- This plate takes the thrust of the screw that tensions a rubber track, and passes it to the track frame's two side plates.
- Datum: the screw's axis, outboard positive.
- The side plates' inner faces are at −73 and +94 mm. The bulkhead is welded to both.
- From −73 to −41 mm two horizontal webs, 50 mm apart and centred on the axis, lie above and below it.
- The side plates end 51 mm above the axis.
- The screw is M20, square to the plate, with a nut 30 mm across flats on each face.
- Thrust: 8.1 kN at peak motor torque. There is no spring in the line, so a stone in the track adds to it.
- Mud and water. 160 a year.

The plate is a short beam, loaded at the screw and held at both ends. With 8.1 kN at 73 and 94 mm from the supports, the moment at the screw is 333 N m.

I make it 90 mm high there, which stays below the side plates' top edge. The 22 mm hole leaves 68 mm. At 15 mm thick that gives 2,550 mm³ and 130 MPa, so S355 yields near 22 kN. A 10 mm plate would already stand at 294 MPa, with nothing left for a stone.

Inboard, the plate has to pass between the webs, so it narrows to 50 mm there. The 45° shoulders start 2 mm clear of the webs' edge. The moment has fallen by then, and the neck sees about 83 MPa. The outline and the hole are laser-cut in one go, and the piece is coated after welding.

The model, in build123d:

```python
"""Bulkhead. Takes the tension screw, whose axis is the origin. Its inboard end lies between the track webs."""

from build123d import *

PLATE = 5
CLEAR = {3: 3.4, 4: 4.5, 6: 6.6, 8: 9, 10: 11, 12: 13.5, 20: 22}  # ISO 273 medium
TRACK_X = 501
INNER_X, OUTER_X = 423, 595  # inboard faces of the side plates
WEB_TAIL_X = TRACK_X - 41
OUTRIGGER_H = 50
BULKHEAD_T = 15
BULKHEAD_H = 90
CUT = Mode.SUBTRACT

neck = WEB_TAIL_X + 2 - TRACK_X
half = [(INNER_X + PLATE - TRACK_X, OUTRIGGER_H / 2), (neck, OUTRIGGER_H / 2), (neck + (BULKHEAD_H - OUTRIGGER_H) / 2, BULKHEAD_H / 2), (OUTER_X - TRACK_X, BULKHEAD_H / 2)]
with BuildPart() as part:
    with BuildSketch():
        Polygon(*[(x, -y) for x, y in half], *half[::-1], align=None)
        Circle(CLEAR[20] / 2, mode=CUT)
    extrude(amount=BULKHEAD_T)

result = part.part
```
